For the visible outer half of a reception robot's hollow arm, measure from the shoulder axis and from the plane where it meets the inner half. The edge follows a radius of 60 mm about the axis and 18 mm about a point 252 mm away, and the inner half brings a tongue 1.1 mm thick and 2.2 high, set 1.3 mm inside that edge, and 2.9 x 13 mm tapping screws, through a 2.5 mm floor sunk 1 mm below the joint in the inner half, at 58 mm out, 24 to each side, and at 228 mm out. A light disc snaps into a 70 mm hole on the axis, through which the shoulder's screws are tightened first, its catches gripping 5.5 mm in all, of which a decorative panel takes 3; the panel has 4 mm pegs at 90 and 165 mm. A visitor who pulls this half outward with 60 N at 252 mm loads the far screw with 68 N. Indoor use, 2,000 pieces a year.

The piece is a shallow curved dish with bosses inside, in thousands, so it is injection moulded in ABS. The wall is 2.5 mm, which with the 3 mm panel makes the 5.5 mm that the disc's catches need. The dish is 16 mm deep, with its edges rounded over, since people grab it.

Three bosses rise from the outer wall to 1 mm past the joint, where they meet the inner half's floors. Their core holes are 13.5 mm deep, so a 13 mm screw through the inner half's 2.5 mm floor gets 10.5 mm of thread, ample for 68 N.

Round the edge, a rebate leaves a 1.15 mm lip outside the other half's tongue, with 0.15 mm of play at the side and 0.2 mm in depth, so the seam closes on its outer edge. The 70 mm hole also lets a driver reach the shoulder's screws before the disc goes in. Two 4.2 mm holes place the panel by its pegs.

The part in CadQuery (millimetres):

```python
"""Arm outer."""

import math
import cadquery as cq

PILOT_29 = 2.3
ARM_R, TIP_R, ARM_L, ARM_HALF, ARM_WALL = 60, 18, 252, 16, 2.5
ARM_ROWS = [(0, 0), (4, -0.35), (8, -1.3), (12, -3.2), (14.6, -5.6), (ARM_HALF, -9)]  # from the seam, overhang
DISC_HOLE = 70
ARM_SCREWS, ARM_PEGS = [(58, -24), (58, 24), (228, 0)], [(90, 0), (165, 0)]


def cone(d, length, draft):
    """A pin that starts with diameter d and widens by its draft along z."""
    return cq.Solid.makeCone(d / 2, d / 2 + length * math.tan(math.radians(draft)), length)


def smooth(rows, count):
    """Rows at even steps on fair curves through the given ones."""
    steps = [math.dist(a, b) for a, b in zip(rows, rows[1:])]
    rates = [[(v - u) / h for u, v in zip(a, b)] for a, b, h in zip(rows, rows[1:], steps)]
    inner = [[2 * p * q / (p + q) if p * q > 0 else 0 for p, q in zip(a, b)] for a, b in zip(rates, rates[1:])]
    slopes, out = [rates[0], *inner, rates[-1]], []
    for i in range(count):
        s, k = i * sum(steps) / (count - 1), 0
        while k < len(steps) - 1 and s > steps[k]:
            s, k = s - steps[k], k + 1
        t, h = s / steps[k], steps[k]
        out.append([(1 + 2 * t) * (1 - t) ** 2 * a + t * (1 - t) ** 2 * h * p + t * t * (3 - 2 * t) * b + t * t * (t - 1) * h * q
                    for a, b, p, q in zip(rows[k], rows[k + 1], slopes[k], slopes[k + 1])])
    return out


def slopes_of(rows, k):
    before, after = rows[max(k - 1, 0)], rows[min(k + 1, len(rows) - 1)]
    return [(b - a) / (after[0] - before[0]) for a, b in zip(before, after)]


def hollow(rows, wall):
    """The rows of the room inside a wall: each row is a place along the loft and an outward size."""
    out = []
    for k, (z, r) in enumerate(rows):
        slope = slopes_of(rows, k)[1]
        shift = wall * slope / math.hypot(1, slope)
        out.append([z + shift, r + slope * shift - wall * math.hypot(1, slope)])
    return out


def paddle(z, overhang):
    """The arm's outline: two circles and their tangents, along x from the shoulder."""
    taper = (ARM_R - TIP_R) / ARM_L
    big, small, c = ARM_R + overhang, TIP_R + overhang, math.sqrt(1 - taper**2)
    return (
        cq.Workplane("XY", origin=(0, 0, z))
        .moveTo(big * taper, big * c)
        .threePointArc((-big, 0), (big * taper, -big * c))
        .lineTo(ARM_L + small * taper, -small * c)
        .threePointArc((ARM_L + small, 0), (ARM_L + small * taper, small * c))
        .close()
    )


def arm_body(inset):
    """The outward half of the arm."""
    rows = hollow(smooth(ARM_ROWS, 8), inset)
    rows[-1][0] = ARM_HALF - inset
    return cq.Workplane(obj=cq.Solid.makeLoft([paddle(z, overhang).val() for z, overhang in rows]))


def paddle_prism(overhang, z0, z1):
    return paddle(z0, overhang).extrude(z1 - z0)


def screw_boss(pilot=PILOT_29, depth=9, length=30):
    """A boss for a tapping screw, from its free end toward the wall: the post, and its core hole."""
    return cone(2 * pilot + 2, length, 0.7), cone(pilot + 0.1, depth, -0.55)


def make_arm_outer():
    post, core = screw_boss(depth=13.5, length=ARM_HALF)
    screws = cq.Workplane("XY", origin=(0, 0, -1)).pushPoints(ARM_SCREWS)
    openings = (
        cq.Workplane("XY", origin=(0, 0, ARM_HALF))
        .circle(DISC_HOLE / 2)
        .pushPoints(ARM_PEGS)
        .circle(2.1)
        .extrude(-ARM_WALL - 1)
    )
    return (
        arm_body(0)
        .cut(arm_body(ARM_WALL))
        .cut(paddle_prism(-1.15, -1, 2.4))  # rebate of the lap seam
        .union(screws.eachpoint(lambda loc: post.moved(loc)))
        .cut(openings)
        .cut(screws.eachpoint(lambda loc: core.moved(loc)))
    )


result = make_arm_outer()
```
